On top of a 200 mm square column, welded to it, sits the plate that carries a sliding welding ram. Take the column's axis as origin, x toward the weld. Two guide blocks for the ram, 112 mm long and 70 mm wide, stand at x = ±180 mm. Each has four M8 threads on a 50 mm square, reached from below, and the two must line up closely. The wire being welded can lift the front block with 7 kN and press the rear one down with 5 kN. An upright plate 260 mm wide is welded on at x = −120 to −100 mm and takes the drive's thrust, 12 kN at peak, 215 mm above this part. Two M18 limit switches stand upright at x = −260 and +250 mm, 75 mm to one side. Forty a year.

Blocks and switches need support well beyond the column, so the plate is 580 × 260 mm, reaching 290 mm each way. It is laser cut from 20 mm S235; the 6.6 and 9 mm holes are too small for the laser in that thickness and are drilled. At the column's face the front block's 7 kN acts on an 80 mm arm, 0.56 kN m. On a section 260 mm wide and 19 mm thick that is about 36 MPa. The drive's 12 kN is worse: 215 mm up, it makes 2.6 kN m beside the column's face, up to 165 MPa at peak, which S235 still carries.

A raw plate isn't flat enough for guide blocks. I mill one seat along the whole length, 1 mm deep and 72 mm wide. Both 70 mm blocks are pushed against the same seat wall, which lines them up sideways without measuring. In height the seat alone won't do: column and upright are welded on after the milling, and the welds can pull it out of flat by tenths of a millimetre, more than the blocks bear. Nor can I mill it after welding: the upright then stands 4 mm from the rear block's place, in the spindle's way. So the blocks are shimmed. After welding, a straightedge is laid through the upright's window along both rows of block screw holes, and a machine level across each block's place, which shows any twist. The level is longer than the seat is wide, so it stands on two equal gauge blocks in the seat, clear of the raw plate. Steel shims at the screws bring the two blocks into line within 0.03 mm before the screws are tightened. Shims of 0.3 mm still leave 0.7 mm of the seat's wall to push the blocks against. A note in the program calls for this at the seat.

Eight 9 mm holes take the block screws from below, and two of 18.5 mm take the switches. Four more, 6.6 mm, are there to screw the plate down on the milling machine, so no clamp stands in the cutter's way.

CAD program (CadQuery, mm):

```python
"""Column top. The column's axis is at x = -1440, y = 0; z = 0 is the plate's underside."""

import cadquery as cq

SIDES = (1, -1)
CLEAR = {3: 3.4, 4: 4.5, 5: 5.5, 6: 6.6, 8: 9, 10: 11, 12: 13.5, 16: 17.5, 20: 22}  # clearance holes, ISO 273
SENSOR_D = 18
PLATE_T = 20
TOP_X = (-1730, -1150)
TOP_W = 260
TOP_CLAMPS = [(sum(TOP_X) / 2 + s * 200, t * 95) for s in SIDES for t in SIDES]  # screws hold it on the mill through these holes
GUIDE_RAIL = dict(block=70, bolts=50)  # size 35
BLOCK_X = (-1260, -1620)
GUIDE_SEAT, SEAT_SPARE = 1, 2  # rail and blocks lie in milled seats, against the wall at -y
LIMIT_X, LIMIT_Y = (-1700, -1190), -75  # each switch meets a flag at one end of the ram


def corners(x, y):
    return [(u * x, v * y) for u in SIDES for v in SIDES]


def block_screws():
    return [(x + u, v) for x in BLOCK_X for u, v in corners(GUIDE_RAIL["bolts"] / 2, GUIDE_RAIL["bolts"] / 2)]


part = (
    cq.Workplane("XY")
    .moveTo(sum(TOP_X) / 2, 0)
    .rect(TOP_X[1] - TOP_X[0], TOP_W)
    .extrude(PLATE_T)
    .edges("|Z")
    .fillet(10)
    .faces(">Z")
    .workplane(origin=(0, 0, 0))
    .pushPoints(block_screws())
    .hole(CLEAR[8])
    .pushPoints([(x, LIMIT_Y) for x in LIMIT_X])
    .hole(SENSOR_D + 0.5)
    .pushPoints(TOP_CLAMPS)
    .hole(CLEAR[6])
)

# the welds pull this seat out of flat: after welding, check it with straightedge and level, and shim the blocks into line within 0.03
seat = (
    cq.Workplane("XY")
    .box(TOP_X[1] - TOP_X[0], GUIDE_RAIL["block"] + SEAT_SPARE, GUIDE_SEAT, centered=False)
    .translate((TOP_X[0], -GUIDE_RAIL["block"] / 2, PLATE_T - GUIDE_SEAT))
)

result = part.cut(seat)
```
